Six of the joints in our cable-worked hand should use the same small pin, which makes 1,200 a year.

The pin is fixed for good in a reamed 4 mm hole. The plates that hold it are 3 to 5 mm thick. On it turns a flat piece 2 mm thick with a 5 mm or 5.1 mm bore, which must stay on the pin and keep about 0.2 mm of side play. The layers are tight: no more than 1.2 mm is free beyond the moving piece's play.

Design for the latch joint when the wearer pulls 280 N on the cable against the open stop: about 420 N across the pin, centred 1.1 mm from the plate's face. The cable itself runs 2.7 mm farther out than that, so it also tips the latch piece on the pin. The joints rock at every grasp, greased, in a hand that is not fully sealed against sweat.

Fixing the pin in the plate and letting the link turn on a larger journal gives the wear surface the bigger diameter. The seat is 4.03 mm, a press fit of 0.03 mm, and 4 mm long. The journal is 4.96 mm in diameter and 2.2 mm long, which leaves the 2 mm link its 0.2 mm of side play. The step between them seats on the plate and sets that play without measuring. A head 7 mm across and only 0.9 mm thick keeps the link on.

At 420 N the bending moment at the plate's face is 420 × 1.1 = 460 N mm. The cable's offset adds at most 280 × 2.7 = 760 N mm, which reaches the pin through its head and the rim of the latch piece's bore. Together that is 1,220 N mm, about 190 MPa in the seat, far below the yield of hardened 420 stainless. Pressure on the 2 mm link is 420 / (2 × 5) = 42 MPa if it bears evenly. The tipped latch piece does not: moving the load to the outer rim of its bore balances only 420 × 1 = 420 N mm of the 760, and the head takes the rest. That rim sees well over twice the 42 MPa and will wear first, so the surface needs hardness.

I turn the pin from 420 stainless in one set-up, harden it, and grind seat and journal. In the 3 mm plate the seat's end stands 1 mm through, which lets one length serve everywhere.

The model, in CadQuery:

```python
"""Link pin."""

import cadquery as cq

EDGE = 0.3  # broken edges and lead-ins
PRESS = 0.03  # interference of metal press fits
RUN = 0.04  # play of running fits
SIDE_PLAY = 0.1
PIN_D = 5
PIN_SEAT_D = 4
PIN_SEAT_L = 4
PIN_HEAD_D = 7
PIN_HEAD_T = 0.9
LINK_T = 2

JOURNAL_L = LINK_T + 2 * SIDE_PLAY

result = (
    cq.Workplane("XY", origin=(0, 0, -JOURNAL_L - PIN_HEAD_T))
    .circle(PIN_HEAD_D / 2)
    .extrude(PIN_HEAD_T)
    .faces(">Z")
    .workplane()
    .circle((PIN_D - RUN) / 2)
    .extrude(JOURNAL_L)
    .faces(">Z")
    .workplane()
    .circle((PIN_SEAT_D + PRESS) / 2)
    .extrude(PIN_SEAT_L)
    .faces("<Z or >Z")
    .edges()
    .chamfer(EDGE)
)
```
